- Passes a holding brake's torque from its friction disc to a motor shaft, while the disc slides a few tenths of a millimetre along it.
- Datum: a shoulder on the shaft at z = 0, z toward the shaft's free end.
- Shaft: 17.02 mm from z = 0 to 11.5, then tapering to 16 mm at z = 12.5; key 5 x 5 x 10 centred at z = 6.25, its top 10.5 mm from the axis.
- Disc: a square hole, 24.14 mm across flats with corners of radius 2.57, from z = 7 to 12.7; its first 0.8 mm is bevelled at 45 degrees. It is pushed on from the free end.
- Torque: 6.5 N m, both ways, at standstill.
- The shaft may rock no more than half a degree each way in the square.
- Free space round the hub: 40 mm across. Past the disc, from z = 13, stands the brake's armature, with a hole of only 18 mm, so the hub must end before it.
- 20,000 a year.

A square with an inside keyway is awkward to machine and easy to press, so the hub is sintered steel. Only the bore is turned, to 17 mm, which gives 0.02 mm of press on the shaft.

The square is 24 mm across flats. Its 0.07 mm of play a side, at 9.5 mm from the middle of a flat, lets it rock 0.42 degree. Keyway and set screw both lie on the square's corners, where there is most metal: 5.1 mm remains above the middle of the keyway, against 3.5 mm of wall at the flats. Up to the nose, the thinnest wall round the bore is 2.6 mm, from the keyway's corners to the flats beside it; a keyway on a flat would leave 1.2 mm. At the nose's tip the 2.6 mm falls to 1.4 mm, but key and press fit both end before the nose. The M4 set screw, 4 mm from the shoulder, backs up the press fit. Its hole lies across the direction of pressing, so it is drilled and tapped after sintering.

The hub is 12.5 mm long. Its last millimetre is a nose, 0.2 mm smaller a side and bevelled at 45 degrees, which leads the disc on.

CAD program (CadQuery, mm):

```python
"""Brake hub."""

import cadquery as cq

KEY_W = 5


class HUB:
    af = 24
    r = 2.5
    bore = 17
    l = 12.5
    screw = 4
    screw_z = 4


HUB_LEAD_IN = 1
HUB_LAND = 0.2


def hub_hole(bore):
    """The brake hub's bore with its keyway, DIN 6885."""
    key_h = HUB.bore / 2 + 2.3
    keyway = cq.Workplane("XY").center(0, key_h / 2).rect(KEY_W + 0.03, key_h).extrude(HUB.l)
    return cq.Workplane("XY").circle(bore / 2).extrude(HUB.l).union(keyway)


def hub_square(grow=0):
    side = HUB.af + 2 * grow
    return cq.Sketch().rect(side, side, angle=45).vertices().fillet(HUB.r + grow)


def hub_blank():
    """Its nose leads the friction disc on."""
    return (
        cq.Workplane("XY")
        .placeSketch(hub_square())
        .extrude(HUB.l - HUB_LEAD_IN)
        .faces(">Z")
        .workplane()
        .placeSketch(hub_square(-HUB_LAND))
        .extrude(HUB_LEAD_IN, taper=45)
    )


# for the set screw
screw_hole = cq.Workplane("YZ", origin=(0, 0, HUB.screw_z)).circle(HUB.screw / 2).extrude(HUB.af)

result = hub_blank().cut(hub_hole(HUB.bore)).cut(screw_hole)
```
